On the front of a delivery robot a depth camera looks out through the cover. This part frames and hides it. Datum: the middle of the opening, in an upright plane just ahead of the cover; x to the robot's left.
- Opening: 144 × 28 mm, corner radius 9. The 3 mm cover lies about 5 mm behind the plane at its foot and 10 at its top.
- Camera, fixed to the robot and not to the cover: 102 × 20 mm, from 4.5 to 28 mm behind the plane. Its eyes stand 1 mm further forward.
- Eyes at x = −26, −1 and 24, each 9 mm across, and at −12, 5 mm.
- The part is bonded to the cover, which is drawn off forward with it.
- Wiped daily. 120 a year.

Because the cover leans back, the hood has to be a box and not a flat bezel. Printed from PA12 powder, it needs no mould at this number.

Outside it is 0.3 mm smaller than the opening on every side. A closer joint, of 0.1 mm, is too close for the process: sintered PA12 holds about ±0.3%, here ±0.4 mm on the width, so such a hood can come out 144.2 mm wide and not enter. With 0.3 mm the widest hood is 143.8 mm. It is 22 mm deep, so even at the top it passes the cover's inner face and gives the adhesive a wall to hold.

The back is open. With walls of 2.2 mm, the inside is 139 × 23 mm and clears the camera by 1.5 mm above and below. The hood therefore slides off with the cover while the camera stays in place and keeps its aim.

The front is 2.5 mm thick, which leaves 1 mm to the eyes. Its four holes are each 1 mm wider than the eye behind, and its outer edge is rounded to 3 mm for wiping.

CAD program (build123d, mm):

```python
"""Camera hood, drawn where it sits on the robot: the brief's datum is at (0, CAMERA_Y, CAMERA_Z), y runs backward and z up."""

from build123d import *

CAMERA_Z, CAMERA_Y, HOOD_W, HOOD_H = 1106, -331, 144, 28
LENSES = [(-26, 10), (-12, 6), (-1, 10), (24, 10)]  # holes for the depth camera's eyes: x, diameter
Y = Vector(0, 1, 0)
Z = Vector(0, 0, 1)


def on(point, up=Z, x=None):
    """The place at a point with a piece's z along `up`."""
    return Plane(point, x_dir=x, z_dir=up).location


def each(points, up=Z):
    return [on(p, up) for p in points]


def holes(d, reach, way, points):
    """Drills the piece in hand, `reach` to each side of the points."""
    with Locations(*each(points, way)):
        Cylinder(d / 2, 2 * reach, mode=Mode.SUBTRACT)


def window_across(half, z0, z1, radius, y, x=0):
    """A rounded rectangle that faces the front."""
    with BuildSketch(Plane.XZ.offset(-y)) as window:
        with Locations((x, (z0 + z1) / 2)):
            RectangleRounded(2 * half, z1 - z0, radius)
    return window.sketch


def hood_outline(inset, y):
    return window_across(HOOD_W / 2 - inset, CAMERA_Z - HOOD_H / 2 + inset, CAMERA_Z + HOOD_H / 2 - inset, 9 - inset, y)


with BuildPart() as hood:
    extrude(hood_outline(0.3, CAMERA_Y), amount=22, dir=Y)  # so that the widest print still enters the opening
    fillet(hood.faces().sort_by(Axis.Y)[0].edges(), 3)
    extrude(hood_outline(2.5, CAMERA_Y + 2.5), amount=22, dir=Y, mode=Mode.SUBTRACT)
    for x, d in LENSES:
        holes(d, 4, Y, [(x, CAMERA_Y, CAMERA_Z)])

result = hood.part
```
